The arm joins a toy robot's hand to its body and holds any pose a child gives it. Zero is the shoulder axis at the face of the shoulder pin's collar; the pin's split 4.6 mm peg grips over 4.2 mm and ends in barbs at 5.8 mm. The wrist axis lies 28 mm forward and 2.2 mm down, and an equal peg on the hand enters from inboard, its collar seating 4.3 mm outboard of zero. The hand's 3.6 mm wide stem hangs inboard of that face and must stop when the hand points 7 degrees upward. The arm may rise 9 degrees and drop 3. A 5 mm socket in the body, 3 mm deep, can serve as a stop: it lies 11.5 mm from the shoulder, 11 degrees below straight back, with its mouth 3.2 mm inboard. Cranks sweep circles of 10.3 mm radius, centred 18.7 mm below the shoulder, 17.5 mm ahead and 10.5 mm behind. Arm and hand weigh about 2.5 g; 100,000 a year.

Both joints need a stiff hole that squeezes a springy peg, so I mould the arm in ABS. Each hole is 4.6 mm for the first 4.2 mm, then steps to 5.4 mm, where the barbs open.

A second boss behind the shoulder carries a stop peg that reaches 2 mm into the body's socket. At a radius of 11.5 mm, 6 degrees either way moves it 1.2 mm, so a peg of 5 - 2 x 1.2 = 2.6 mm touches at exactly both limits. It thickens to 4.6 mm at its root. With the arm fully raised, the rear of the shoulder block clears the crank by just over 0.3 mm.

The link is a channel 4.8 mm high with 1.2 mm walls, starting 6 mm outboard, where the mould parts. The wrist ring is 11.2 mm across, and a groove in its face thins the thick plastic. A small lug on that face, 1.8 mm behind the wrist axis, meets the hand's stem and ends its downward swing.

Nothing ends the swing the other way, and that is a miss. The hand's tip reaches 21.5 mm from the wrist axis, and the front crank's circle comes within 9.3 mm of that axis, so a hand turned back over the top and down behind the wrist meets the turning crank. The ring needs a second lug, the first one mirrored above the axis, with its own bridge across the groove. It may reach only 4.7 mm from the axis, to pass inside the hand's barrel; it then stops the stem after half a turn, with the hand pointing back, well above the crank.

CAD program (CadQuery, mm):

```python
"""Left arm. Two-hole shoulder block, channel link and wrist ring; z = 0 bears on the shoulder pin's collar."""

import math
import cadquery as cq

HOLE = 5
LEAD_IN = 0.3
DRAFT = 1
CORE_DRAFT = 0.6
LAND = 2.8  # the part of a deep ABS seat that stays straight, and grips
COLLAR_LENGTH = 2.8
GRIP_D = 4.6
GRIP_LENGTH = 4.2
GRIP_MOUTH = 5.4
HALF_WIDTH = 16.6
RING_HEIGHT = 0.4
SHOULDER = (17.5, 18.7)
BLOCK_PITCH, BLOCK_ANGLE, BLOCK_D, BLOCK_WIDTH = 11.5, -8, 9.4, 4.4
ARM_BOSS_D, ARM_BOSS_LENGTH = 9, 6
WRIST, WRIST_D, WRIST_WIDTH, WRIST_Z = (-28, -2.2), 11.2, 6.7, 4.3
WRIST_GROOVE, WRIST_GROOVE_DEPTH = (6.9, 9), 3
LINK_HEIGHT, LINK_WIDTH, ARM_WALL = 4.8, 3.7, 1.2
SHOULDER_RANGE, WRIST_STOP = [-9, 3], 1  # within these stops, arm and hand clear the turning cranks, unless the hand is turned back over the top and down behind the wrist
STOP_PEG_ROOT_D, STOP_PEG_ENTRY = 4.6, 2  # on the rear boss; it swings across the shell's second socket
WRIST_LUG_SIZE, WRIST_LUG_FROM, WRIST_LUG_REACH = (1.6, 3), 3, 5.5  # the hand's stem meets it
LUG_BRIDGE, LUG_BRIDGE_ANGLE = 2.4, -54  # carries the lug across the ring's groove
HAND_ANGLE = -8
STEM_WIDTH = 3.6


def polar(radius, angle, centre=(0, 0)):
    return centre[0] + radius * math.cos(math.radians(angle)), centre[1] + radius * math.sin(math.radians(angle))


SEAT_Z = HALF_WIDTH + RING_HEIGHT
ARM_Z = SEAT_Z + COLLAR_LENGTH
SECOND_SOCKET = polar(BLOCK_PITCH, BLOCK_ANGLE + sum(SHOULDER_RANGE) / 2, SHOULDER)
STOP_PEG_D = HOLE - 2 * math.dist(SECOND_SOCKET, polar(BLOCK_PITCH, BLOCK_ANGLE + SHOULDER_RANGE[0], SHOULDER))


def turned(profile):
    """A solid of revolution about Z, from (radius, z) points."""
    return cq.Workplane("XZ").polyline(profile).close().revolve(360, (0, 0), (0, 1))


def rise(length):
    return length * math.tan(math.radians(CORE_DRAFT))


def friction_eye(length):
    """The room of the stepped hole that goes up from z = 0 and takes a friction peg."""
    bore, mouth = GRIP_D / 2, GRIP_MOUTH / 2
    return turned([(0, 0), (bore + LEAD_IN, 0), (bore + rise(GRIP_LENGTH - LAND), LEAD_IN), (bore, GRIP_LENGTH - LAND), (bore, GRIP_LENGTH),
                   (mouth, GRIP_LENGTH), (mouth + rise(length - GRIP_LENGTH), length), (0, length)])


def arm_pockets(parting):
    """The channel in the link, and the pocket between the two shoulder bosses."""
    depth = LINK_WIDTH - ARM_WALL
    channel = (
        parting.center(WRIST[0] / 2 + 0.5, WRIST[1])
        .rect(-WRIST[0] - WRIST_D, LINK_HEIGHT - 2 * ARM_WALL)
        .extrude(depth, taper=DRAFT)
    )
    pocket = (
        parting.center(*polar(BLOCK_PITCH / 2, BLOCK_ANGLE))
        .transformed(rotate=(0, 0, BLOCK_ANGLE))
        .rect(BLOCK_PITCH - ARM_BOSS_D - 0.4, BLOCK_D - 2 * ARM_WALL)
        .extrude(depth, taper=DRAFT)
    )
    return channel.union(pocket)


holes = [(0, 0), polar(BLOCK_PITCH, BLOCK_ANGLE)]
parting = cq.Workplane("XY", origin=(0, 0, ARM_BOSS_LENGTH))
stop_angle = HAND_ANGLE + WRIST_STOP

block = (
    parting.center(*polar(BLOCK_PITCH / 2, BLOCK_ANGLE))
    .slot2D(BLOCK_PITCH + BLOCK_D, BLOCK_D, BLOCK_ANGLE)
    .extrude(BLOCK_WIDTH, taper=DRAFT)
    .faces(">Z").edges().fillet(0.5)
)
bosses = parting.pushPoints(holes).circle(ARM_BOSS_D / 2).extrude(-ARM_BOSS_LENGTH, taper=DRAFT)
arm = block.union(bosses).faces("<Z").edges().fillet(0.4)

ring_below = parting.center(*WRIST).circle(WRIST_D / 2).extrude(WRIST_Z - ARM_BOSS_LENGTH, taper=DRAFT)
ring_above = parting.center(*WRIST).circle(WRIST_D / 2).extrude(WRIST_Z + WRIST_WIDTH - ARM_BOSS_LENGTH, taper=DRAFT)
ring = (
    ring_below.union(ring_above)
    .faces(">Z").edges().fillet(0.9)
    .faces("<Z").edges().fillet(0.6)
)

link = (
    parting.center(*WRIST)
    .rect(-WRIST[0], LINK_HEIGHT, centered=(False, True))
    .extrude(LINK_WIDTH, taper=DRAFT)
)
arm = arm.union(ring).union(link).cut(arm_pockets(parting))

bridge = (
    cq.Workplane("XY")
    .box(WRIST_D, LUG_BRIDGE, WRIST_GROOVE_DEPTH, centered=(False, True, False))
    .rotate((0, 0, 0), (0, 0, 1), LUG_BRIDGE_ANGLE)
)
groove = (
    cq.Workplane("XY")
    .circle(WRIST_GROOVE[1] / 2)
    .circle(WRIST_GROOVE[0] / 2)
    .extrude(WRIST_GROOVE_DEPTH)
    .cut(bridge)
    .rotate((0, 0, 0), (0, 0, 1), stop_angle)
    .translate((*WRIST, WRIST_Z))
)

# the wrist's stop
lug_height = WRIST_LUG_SIZE[1] + ARM_WALL
lug = (
    cq.Workplane("XY")
    .box(WRIST_LUG_SIZE[0], WRIST_D, lug_height, centered=False)
    .translate((STEM_WIDTH / 2, -WRIST_LUG_FROM - WRIST_D, 0))
    .intersect(cq.Workplane("XY").circle(WRIST_LUG_REACH).extrude(lug_height))
    .rotate((0, 0, 0), (0, 0, 1), stop_angle)
    .translate((*WRIST, WRIST_Z - WRIST_LUG_SIZE[1]))
)

eye = friction_eye(ARM_BOSS_LENGTH + BLOCK_WIDTH)
arm = arm.cut(groove).union(lug).cut(eye).cut(eye.translate((*WRIST, WRIST_Z)))

# The rear hole is blind, and its floor carries the shoulder's stop peg
r, mouth, tip = STOP_PEG_D / 2, GRIP_MOUTH / 2, HALF_WIDTH - ARM_Z - STOP_PEG_ENTRY
peg = turned([(0, 0), (0, tip), (r - LEAD_IN, tip), (r, tip + LEAD_IN), (r, tip + STOP_PEG_ENTRY), (STOP_PEG_ROOT_D / 2, 0)])
rear_hole = turned([(0, -ARM_WALL), (ARM_WALL / 2, -ARM_WALL), (ARM_WALL, ARM_WALL), (mouth, ARM_WALL + mouth / 2),
                    (mouth + rise(ARM_BOSS_LENGTH + BLOCK_WIDTH), ARM_BOSS_LENGTH + BLOCK_WIDTH), (0, ARM_BOSS_LENGTH + BLOCK_WIDTH)])
arm = arm.union(peg.translate((*holes[1], 0))).cut(rear_hole.translate((*holes[1], 0)))

result = arm
```
